An outdoor actuator needs the member that carries thrust from its nut to its front eye: 1,100 N moving and 11,350 N standing, push or pull. It slides through a lip seal and a plastic guide, both for 28 mm. The lower end screws into an M28x1 thread 11 mm deep and seats on its shoulder; fully extended, that shoulder stops 16.5 mm short of the guide. From this shoulder to the eye's shoulder is 249.8 mm. The eye has a 24 mm shank, 15 mm long, with a round groove 1.7 mm deep and 4 mm below its shoulder. Inside, a 23.6 mm bush on the screw's tip must slide along the bore. Quantity: 6,000 a year.

Seal and guide fix the outside at 28 mm, and the shank and bush ask for a 24 mm bore. That is a tube with a 2 mm wall. I choose 304 stainless, because the sliding surface is out in the weather and any rust would cut the seal.

The lower end has 15 mm of M28x1. It stops 1.5 mm short of the guide at full stroke, so the thread never enters it. At the thread root 111 mm² remain, and an 11,350 N pull gives 102 MPa. In a push the chamfered top face carries 11,350 / 90 mm² = 126 MPa.

The ends are turned and threaded in soft jaws. At the top the wall is crimped 1.7 mm inwards into the shank's groove, after the eye has been lined up. A thread there would fix the eye's angle by chance. The crimp's pull-out force is to be tested.

The model, in build123d:

```python
"""Rod."""

from build123d import *

PIN_CENTRES = 369.9
REAR_PIN_Z = 13.5
GASKET_GAP = 0.45
CASE_H = 41 - GASKET_GAP
CASE_BOSS = 4
TUBE_PAD = 17
EYE_L = 28.5
EYE_NUT_H = 5.5
CASE_Z = EYE_L + EYE_NUT_H + CASE_BOSS
NUT_THREAD = 26
BUFFER_T = 3
ROD_D = 28
ROD_BORE = 24
HEAD_PIN = 8.6
SHANK_L = 15
CRIMP_Z, CRIMP_DEPTH, CRIMP_R = -4, 1.7, 4
COVER_Z = CASE_Z + CASE_H + GASKET_GAP
NUT_Z = COVER_Z + TUBE_PAD + BUFFER_T
ROD_Z = NUT_Z + NUT_THREAD
FRONT_Z = REAR_PIN_Z + PIN_CENTRES - HEAD_PIN
ROD_L = FRONT_Z - ROD_Z
ROD = [(ROD_D - 1.4, 0), (ROD_D, 0.7), (ROD_D, ROD_L - 0.4), (ROD_D - 0.8, ROD_L)]
ROD_INSIDE = [(ROD_BORE, 0), (ROD_BORE, ROD_L - 0.6), (ROD_BORE + 1, ROD_L)]


def half_section(outside, inside=()):
    """The face that revolves into a turned piece; both outlines run upward."""
    foot = [] if inside and inside[0][1] == outside[0][1] else [(0, outside[0][1])]
    head = [] if inside and inside[-1][1] == outside[-1][1] else [(0, outside[-1][1])]
    return ring_section([*foot, *outside, *head, *inside[::-1]])


def ring_section(points):
    with BuildSketch(Plane.XZ) as sketch:
        Polygon(*[(d / 2, z) for d, z in points], align=None)
    return sketch.sketch


def turned(outside, inside=()):
    with BuildPart() as piece:
        revolve(half_section(outside, inside), Axis.Z)
    return piece.part


def crimp_groove(d, radius):
    with BuildPart() as groove:
        with Locations((0, 0, CRIMP_Z)):
            Torus(d / 2 - CRIMP_DEPTH + radius, radius)
    return groove.part


with BuildPart() as bead:
    add(crimp_groove(ROD_BORE, CRIMP_R))
    Cylinder(ROD_BORE / 2 + 0.1, 2 * SHANK_L, mode=Mode.INTERSECT)
with BuildPart() as rod:
    add(turned(ROD, ROD_INSIDE))
    add(Pos(Z=ROD_L) * bead.part)
    add(Pos(Z=ROD_L) * crimp_groove(ROD_D, CRIMP_R - 1.5), mode=Mode.SUBTRACT)
    fillet(rod.edges(Select.NEW).filter_by(Plane.XY), 1.5)
    with Locations((0, 0, ROD_L + CRIMP_Z)), PolarLocations(ROD_D / 2 - 1.3, 8, 22.5):  # ridges left between the crimping jaws
        Box(1, 0.8, 4.6)
    with BuildSketch(*[Plane.XZ.rotated((0, 0, a)).offset(ROD_D / 2 - 0.2) for a in (0, 180)]), Locations((0, ROD_L - 8.6)):
        SlotOverall(3, 1.6, rotation=90)  # marks of the jaws that hold the rod
    extrude(amount=1, mode=Mode.SUBTRACT)

result = rod.part
```
